Three members tie the two sides of a simulator's cockpit together: two in the floor, one behind the instrument panel. The same piece is to fit all three places.

- It runs at right angles between two lengthwise round tubes of 20 mm diameter, whose axes are 550 mm apart. All axes lie in one plane.
- It is welded to both tubes.
- The hardest place is under the seat. The seat's frame rests on it about 125 mm in from each lengthwise tube's axis, and in the worst case puts 1,000 N on this one member.
- The stick's base is welded on top of both floor members, and the instrument panel's tabs to the side of the third.
- The floor members' axes are 180 mm apart. The pilot may pull the stick with 300 N, 409 mm above these axes, and the stick's base passes this on about 41 mm to either side of each member's middle.
- The cockpit rolls 45° to either side, indoors.
- Six are needed each year.

Under the seat, 500 N acts at each of two points 125 mm from the ends. That makes 62.5 Nm between them. A 20 × 3 mm tube has a section modulus of 597 mm³, so the stress from the seat is 105 MPa. A pull on the stick presses the same member down with 300 × 409 / 180 = 682 N, half of it at each of two points 234 mm from the ends, which adds 80 Nm. Together that makes 142 Nm and 238 MPa, which S355 carries with a factor of 1.5.

Having the same diameter as the lengthwise tubes lets the weld run all round. Each end is coped to a radius of 10.1 mm, so it seats on the 20 mm tube with 0.1 mm to spare.

Between equal diameters a full cope ends in two thin horns, which burn away in welding. The tube is therefore sawn 5 mm short of each axis, which takes 3.6 mm off each horn and leaves an edge of 1.2 mm. A cut 2.5 mm short would be too little: it would take only 1.1 mm off and leave an edge 0.2 mm thick, which still burns away. Both ends are alike, and the piece can go in either way round.

The model, in CadQuery:

```python
"""Tub cross tube."""

import cadquery as cq

PIPE_D, COPE_R = 20, 10.1
PIPE_WALL = 3
TUB_X = 275
COPE_TRIM = 5  # sawn this far short of each lengthwise tube's axis, to shorten the horns of the cope

span = 2 * TUB_X

copes = (
    cq.Workplane("XY")
    .pushPoints([(0, 0), (span, 0)])
    .circle(COPE_R)
    .extrude(PIPE_D, both=True)
)

tube = (
    cq.Workplane("YZ", origin=(COPE_TRIM, 0, 0))
    .circle(PIPE_D / 2)
    .circle(PIPE_D / 2 - PIPE_WALL)
    .extrude(span - 2 * COPE_TRIM)
    .cut(copes)
)

result = tube
```
